Retains a soft cable plug in an outdoor actuator, and comes off with the cable for service. Sizes are from the cable's axis; depth is from the housing's rear face.

- Housing pocket: 25.5 deep, open at the rear and top. At its inner end it is 25.4 wide and its floor is 8.2 below the axis; it opens by 1° a side toward the rear.
- The housing's roof lies 7.7 above the axis at the rear and 8.0 at the pocket's end.
- A recess 2 deep runs down to 15.7 below the axis, with a tapped M3 hole at 11.5 below.
- Plug: a round grip 12 across behind the face, a neck 11 across from depth 0 to 2, then a block up to 21.7 × 12.7, ending at 25.5.
- Pull on the cable: 50 N by hand.
- Mud, wash-down, −30 to 70 °C.
- 20,000 a year.

The plug is soft, so a stiff hood has to hold it. I injection-mould it in PA6-GF30, with a 1.5 mm roof and a 2 mm back. The sides and floor grow from 1.5 mm at the mouth to 2.2 mm at the back.

The back has an 11 mm hole. The plug's 12 mm grip squeezes through it and the neck snaps in, so cover and cable then come out together. A pull on the cable sets the plug's block against the back. The 50 N act 11.5 mm from the screw and bend the tab, so its strength is to be tested.

The outside tapers by 1° to match the pocket, and the roof continues the housing's. The cavity is 22 × 13 at the mouth, close round the plug's block. The hood is 25.3 long, 0.2 short of the pocket's end, so the screw tab seats first. One M3 screw through a rounded tab holds it. Raised bars 0.3 mm high give the thumb a grip.

The part in CadQuery (millimetres):

```python
"""Plug cover. A hood that is snapped over the cable's plug and holds it in.

Z is the depth from the housing's rear face and Y is up; the cable's axis lies at Y = PLUG_Y.
"""

from math import cos, radians, sin, tan
import cadquery as cq

WIDTH, HEIGHT, AXIS_HEIGHT = 57, 104, 26
TOP = HEIGHT - AXIS_HEIGHT
PLATE_Z = 63.5
DRAFT = 0.7
STOCK = 0.4
M3_CLEAR = 3.2
PLUG_W, PLUG_H, PLUG_Y, POCKET_Z, PLUG_PLAY = 25, 16, 69.5, 25.5, 0.2
PLUG_WALL = 1.5
PLUG_BACK = 2
APRON_Y, PLUG_SCREW_AT, TAB_R = 59, (0, 58), 4
RELIEF_NECK = 11


def rounded(width, height, radius):
    return cq.Sketch().rect(width, height).vertices().fillet(radius)


mouth = POCKET_Z - PLUG_PLAY
grow = POCKET_Z * tan(radians(1))
roof_y = TOP - (PLATE_Z + STOCK) * tan(radians(DRAFT))
roof = cq.Plane((0, roof_y, 0), (-1, 0, 0), (0, cos(radians(DRAFT)), -sin(radians(DRAFT))))

body = (
    cq.Workplane("XY", origin=(0, PLUG_Y + PLUG_H / 2 - grow, 0))
    .placeSketch(rounded(PLUG_W + 2 * grow, 2 * PLUG_H, 1.5))
    .extrude(mouth, taper=1)
)
apron = (
    cq.Workplane("XY")
    .moveTo(0, APRON_Y + PLUG_H)
    .rect(PLUG_W + 2 * grow, 2 * PLUG_H)
    .extrude(PLUG_BACK)
    .moveTo(*PLUG_SCREW_AT)
    .circle(TAB_R)
    .extrude(PLUG_BACK)
)

# the housing's drafted top, with its rear edge rounded
housing = (
    cq.Workplane("YZ")
    .polyline([(0, 0), (roof_y, 0), (roof_y + mouth * tan(radians(DRAFT)), mouth), (0, mouth)])
    .close()
    .extrude(WIDTH / 2, both=True)
    .faces("<Z")
    .edges(">Y")
    .fillet(2.5)
)

pocket = (
    cq.Workplane(cq.Plane((0, PLUG_Y, mouth), (1, 0, 0), (0, 0, -1)))
    .placeSketch(rounded(PLUG_W - 2 * PLUG_WALL, PLUG_H - 2 * PLUG_WALL, 1.5))
    .extrude(mouth - PLUG_BACK, taper=DRAFT)
)
holes = (
    cq.Workplane("XY")
    .moveTo(0, PLUG_Y)
    .circle(RELIEF_NECK / 2)
    .moveTo(*PLUG_SCREW_AT)
    .circle(M3_CLEAR / 2)
    .extrude(PLUG_BACK)
)

# thumb grip: a chevron and three bars
grip = (
    cq.Workplane(roof)
    .polyline([(0, 4.8), (6, 8.1), (6, 9.5), (0, 6.2), (-6, 9.5), (-6, 8.1)])
    .close()
    .center(0, 13.7)
    .rarray(1, 2.5, 1, 3)
    .rect(12, 1.2)
    .extrude(0.3, both=True)
)

result = body.union(apron).intersect(housing).cut(pocket).cut(holes).union(grip)
```
